Inside the cradle of a withdrawable circuit breaker, a nut on a screw pulls two racks, which turn a cross shaft that moves the body; 4,000 racks a year are needed. Each slides on the steel floor and is held under the nut, whose underside is 7 mm above the floor, by an M6 screw from above; measured backward from that screw, the nut's front face is at -10 mm, and the shaft's axis is at 99.6 mm and 17 mm above the floor when the breaker is connected. The pinion there has 18 teeth of module 1.25, one of which then points straight down, and is 14 mm wide, the rack moves 22.75 mm backward from the connected position, and together the two racks pull with up to 6.5 kN, greased.

Bright flat bar of 14 x 7 mm already has the pinion's width and the height under the nut, so the rack is sawn from it, and only its teeth and one tapped M6 hole are cut.

The pinion's tip circle, 12.5 mm in radius, dips into the rack for 7.5 mm on each side of the shaft. With the stroke, teeth are needed over 22.75 + 15 = 37.75 mm. Eleven gaps at 3.93 mm pitch span 39.3 mm between the outermost centres, and the rest of the 121.6 mm stays plain. The gaps are 0.1 mm wider than the pinion's theoretical teeth, for backlash.

One rack pulls with 3,250 N. If a single tooth takes this at its tip, its root, 3 mm thick, is bent with 3,250 x 2.8 / 21 = 430 MPa. That and the sliding under load call for 42CrMo4 with induction-hardened teeth.

The part in FreeCAD (millimetres):

```python
"""Rack, drawn where it lies in the cradle when the breaker is connected, but with its own middle at x = 0: y runs backward, with the M6 screw through the nut (the traveller) at y = 30.4,
and z runs up, with the floor at z = 6."""

import math
import FreeCAD as App
import Part
from FreeCAD import Vector

SHEET = 3  # steel plates, and their inner bend radius
FLOOR_Z = 2 * SHEET
TRAVELLER_Y = (20.4, 40.4)
CROSS_SHAFT = (130, 23)
RACK_MODULE = 1.25
RACK_PINION_TEETH = 18
RACK_W = 14
RACK_PINION_R = RACK_MODULE * RACK_PINION_TEETH / 2
RACK_TOP = CROSS_SHAFT[1] - RACK_PINION_R + RACK_MODULE
RACK_GAPS = [CROSS_SHAFT[0] + k * math.pi * RACK_MODULE for k in range(-8, 3)]

pitch, lean, depth = math.pi * RACK_MODULE, math.tan(math.radians(20)), 2.25 * RACK_MODULE
mouth = pitch / 4 + RACK_MODULE * lean + 0.05

profile = [(TRAVELLER_Y[0], FLOOR_Z), (TRAVELLER_Y[0], RACK_TOP)]
for y in RACK_GAPS:
    profile += [(y - mouth, RACK_TOP), (y - mouth + depth * lean, RACK_TOP - depth),
                (y + mouth - depth * lean, RACK_TOP - depth), (y + mouth, RACK_TOP)]
profile += [(CROSS_SHAFT[0] + 12, RACK_TOP), (CROSS_SHAFT[0] + 12, FLOOR_Z)]

points = [Vector(-RACK_W / 2, y, z) for y, z in profile]
part = Part.Face(Part.makePolygon(points + points[:1])).extrude(Vector(RACK_W, 0, 0))
part = part.cut(Part.makeCylinder(6 / 2, RACK_TOP - FLOOR_Z, Vector(0, sum(TRAVELLER_Y) / 2, FLOOR_Z)))

result = part
Part.show(result)
```
